In a small walking robot, the ankle pitch servo hangs in the shin with its tail up. We need the piece that ties it to the knee's bracket above and closes the open back of the shin.

Datum: the ankle axis is z, x points up, y to the back.
- Servo: faces z = ±14, sides y = ±10.5, tail end x = 32.5, M2 threads at x = 30.5, y = ±8.5 in both faces. A 2.05 mm groove in the middle of each face ends round x = 30.5. Its lead's plug ends at x = 15.
- A fixed round guard of 17.3 mm radius covers the servo's lower end.
- The ankle's bracket swings round the same axis, its web's inner face 20.5 mm away and the screw heads on it 19.2.
- Knee bracket: bears on x = 37.5, with four M2 screws on a 14 mm circle at 45 degrees and two 2 mm pegs at z = ±6.2.
- Shin cover: seats meet z = ±16.6, with M2 screws at x = 22.5, y = 0.7.
- Load: 1.2 N m about z. Volume: 10,000 a year.

The back has to be closed in the narrow space between a guard at 17.3 mm and a bracket at 20.5. Only a thin wall fits, so I extend the cradle itself: 1.5 mm 5052-H32 sheet, stamped and bent.

The rear flange runs straight down, turns out by 42 degrees and curves back about the ankle axis at 17.5 mm inside and 19 outside. It clears the guard by 0.2 mm, and at its lower edge, 19.1 mm from the axis, the bracket's web clears it by 1.4. It ends 2.2 mm below the axis.

Screw heads at 19.2 mm would clear that edge by only 0.1. That is too little: half a degree of error in the bend at the web moves the lower edge by 0.3 mm, and the heads would then strike it as the foot swings back. So I ask the ankle bracket's designer for wafer heads 0.5 mm high on the web's four screws, at the same length under the head. They stay at least 20.5 - 0.5 = 20 mm from the axis and clear the edge by 0.9, three times that error. The flange is drawn for these heads and must not run with higher ones.

Two cheeks take the servo's tail screws, 35 N each at 1.2 N m, with a half-sheared peg to stop the servo in its groove. A tongue on each cheek reaches down to the cover's screw. It ends at x = 19, 4 mm short of the plug. Its extruded collar points outward: it gives 2.5 mm of thread, and its rim is the face at 16.6 mm that the cover's seat meets.

The part in build123d (millimetres):

```python
"""Shin cradle."""

import math
from dataclasses import dataclass
from build123d import *

ADD = Mode.ADD
CUT = Mode.SUBTRACT
X = Vector(1, 0, 0)
Y = Vector(0, 1, 0)
SIDES = (1, -1)
SHEET, BEND_R = 1.5, 1.5
M2 = 2.0
CLEAR = 2.2
COLLAR_D, COLLAR = M2 + SHEET, 1  # an extruded collar gives the sheet 2.5 of thread
PEG_D, PEG_HOLE, PEG_HIGH, PEG_R = 2, 2.05, 0.7, 6.2  # half-shears locate and clock sheet on sheet
SINK_CONE = 4.4
SERVO_FACE = 14
TAIL_SCREW = 30.5
SCREW_ROW = 8.5
HORN_CIRCLE = 7
FORK_PLAY = 0.1  # on each face of a servo, in its cradle and in its guard; the screws draw it shut
WEB_EYE = 6
CRADLE_OUT = 37.5  # from the ankle axis up to the web's upper face
CRADLE_HALF = 11
CALF_IN, CALF_R, CALF_ANGLE, CALF_END = 10.8, 17.5, 42, 2.2
SHIN_SCREW_X, SHIN_SCREW_Y = 22.5, 0.7


def point(axis, u, v, w):
    """The point (u, v) of the plane that stands at w on an axis."""
    return Vector({"x": (w, u, v), "y": (u, w, v), "z": (u, v, w)}[axis])


def sketch(points, axis="z", w=0):
    """A face through corners (u, v) or (u, v, radius)."""
    spots, turns = [point(axis, *p[:2], w) for p in points], []
    for k, here in enumerate(spots):
        back, on = (spots[k - 1] - here).normalized(), (spots[(k + 1) % len(spots)] - here).normalized()
        r, half = (points[k][2] if len(points[k]) > 2 else 0), math.radians(back.get_angle(on)) / 2
        run = r / math.tan(half)
        turns.append((here + back * run, here + (back + on).normalized() * (r / math.sin(half) - r) if r else None, here + on * run))
    edges = []
    for (start, middle, end), following in zip(turns, turns[1:] + turns[:1]):
        if middle is not None:
            edges.append(Edge.make_three_point_arc(start, middle, end))
        if (following[0] - end).length > 1e-5:
            edges.append(Edge.make_line(end, following[0]))
    return Face(Wire(edges))


def box(u0, u1, v0, v1, r=0):
    return [(u0, v0, r), (u1, v0, r), (u1, v1, r), (u0, v1, r)]


def centred(u, v, wide, high, r=0):
    return box(u - wide / 2, u + wide / 2, v - high / 2, v + high / 2, r)


def flipped(points, side=-1):
    return [(side * p[0], *p[1:]) for p in points][::side]


def both(half):
    """A symmetric outline from its right half."""
    return half + flipped(half)


def ring(count, r, first=0):
    return [(r * math.cos(math.radians(first + 360 * k / count)), r * math.sin(math.radians(first + 360 * k / count))) for k in range(count)]


@dataclass
class Panel:
    """A flat of a sheet piece. holes: (x, y, d); taps: (x, y), M2 in collars on its top, or down; sinks: (x, y), countersunk from below;
    shears: (x, y, way), half-shears that stand out of its top (1) or its underside (-1)."""
    outline: list
    holes: tuple = ()
    taps: tuple = ()
    windows: tuple = ()
    flanges: tuple = ()
    down: bool = False
    sinks: tuple = ()
    shears: tuple = ()


@dataclass
class Flange:
    """A bend at the edge whose middle is at, and which faces way (90 is +y). The panel's y runs on from the end of the bend."""
    at: tuple
    way: float
    width: float
    angle: float
    panel: Panel
    radius: float = BEND_R

    @property
    def root(self):
        return Pos(*self.at) * Rot(0, 0, self.way - 90)

    @property
    def centre(self):
        return SHEET + self.radius if self.angle > 0 else -self.radius

    @property
    def bent(self):
        return self.root * Pos(0, 0, self.centre) * Rot(self.angle, 0, 0) * Pos(0, 0, -self.centre)


def fold(panel, place):
    """Extrudes a panel, pierces it, and sweeps each bend on to the next panel."""
    bores = [Wire.make_circle(d / 2, Plane((x, y, 0))) for x, y, d in [*panel.holes, *sized(panel.taps, M2), *sized(panel.sinks, CLEAR)]]
    flat = Face(sketch(panel.outline).outer_wire(), bores + [sketch(w).outer_wire() for w in panel.windows])
    extrude(flat.moved(place), amount=SHEET, dir=Plane(place).z_dir)
    for x, y in panel.taps:
        collar = Face(Wire.make_circle(COLLAR_D / 2), [Wire.make_circle(M2 / 2)])
        extrude(collar.moved(place * Pos(x, y, -COLLAR if panel.down else SHEET)), amount=COLLAR, dir=Plane(place).z_dir)
    for x, y in panel.sinks:
        add(Solid.make_cone(SINK_CONE / 2, CLEAR / 2, (SINK_CONE - CLEAR) / 2, Plane(place * Pos(x, y))), mode=CUT)
    for x, y, way in panel.shears:
        for z, mode in ((SHEET, ADD), (0, CUT)) if way > 0 else ((-PEG_HIGH, ADD), (SHEET - PEG_HIGH, CUT)):
            add(Solid.make_cylinder(PEG_D / 2, PEG_HIGH, Plane(place * Pos(x, y, z))), mode=mode)
    for f in panel.flanges:
        edge = sketch(box(-f.width / 2, f.width / 2, 0, SHEET), "y").moved(place * f.root)
        revolve(edge, Axis((0, 0, f.centre), (math.copysign(1, f.angle), 0, 0)).located(place * f.root), abs(f.angle))
        fold(f.panel, place * f.bent)


def seat(origin, along, up):
    return Location(Plane(origin, x_dir=along, z_dir=up))


def sized(spots, d):
    return [(*s, d) for s in spots]


BEND = SHEET + BEND_R  # what a square bend takes from each outside face
WEB_HOLES = ring(4, HORN_CIRCLE, 45)
CRADLE_PLACE = seat((CRADLE_OUT, 0, 0), Y, -X)
CRADLE_WEB = SERVO_FACE + FORK_PLAY - BEND_R
PEGS_ALONG = [(0, s * PEG_R) for s in SIDES]


def up_cradle(x):
    """Where the servo's x lies on a flange of its cradle."""
    return CRADLE_OUT - BEND - x


SERVO_STOP = [(0, up_cradle(TAIL_SCREW), 1)]  # runs in the groove of the servo's tail, and stops it in line with its screws


def cradle_cheek(root, tap=None, aside=0):
    """A cheek on the servo's two tail screws; a tongue may carry a tapped hole."""
    end = up_cradle(27)
    tongue = [(aside + 3.5, end, 0.8), (aside + 3.5, up_cradle(tap - 3.5), 3), (aside - 3.5, up_cradle(tap - 3.5), 3),
              (aside - 3.5, end, 0.8)] if tap else []
    edge = [(root, 0), (CRADLE_HALF, 1.6), (CRADLE_HALF, end, 2)]
    return Panel(edge + tongue + flipped(edge), [(s * SCREW_ROW, up_cradle(TAIL_SCREW), CLEAR) for s in SIDES],
                 [(aside, up_cradle(tap))] if tap else [], down=True, shears=SERVO_STOP)


def shin_cradle_sheet():
    """Holds the ankle pitch servo; its back flange runs down over the fin guard as the calf."""
    half, turn, wide = CALF_IN - BEND_R, math.radians(CALF_ANGLE), CRADLE_WEB - 0.2
    slope = (CALF_R - CALF_IN - (CALF_R + BEND) * (1 - math.cos(turn))) / math.sin(turn)
    straight = up_cradle((CALF_R + BEND) * math.sin(turn) + slope * math.cos(turn))
    end = Panel(both([(wide, 0), (wide, CALF_END, 1.5)]))
    swell = Panel(box(-wide, wide, 0, slope), flanges=[Flange((0, slope), 90, 2 * wide, CALF_ANGLE, end, CALF_R)])
    root = wide - 2
    calf = Panel(both([(root, 0), (wide, 2), (wide, straight)]), flanges=[Flange((0, straight), 90, 2 * wide, -CALF_ANGLE, swell)])
    flanges = [Flange((0, s * CRADLE_WEB), s * 90, 2 * half, 90, cradle_cheek(half, SHIN_SCREW_X, s * SHIN_SCREW_Y)) for s in SIDES]
    flanges += [Flange((half, 0), 0, 2 * root, 90, calf)]
    bores = [(0, 0, WEB_EYE), *sized(PEGS_ALONG, PEG_HOLE)]
    return Panel(centred(0, 0, 2 * half, 2 * CRADLE_WEB), bores, WEB_HOLES, flanges=flanges[::-1]), CRADLE_PLACE


sheet = shin_cradle_sheet()

with BuildPart() as p:
    fold(*sheet)

result = p.part
```
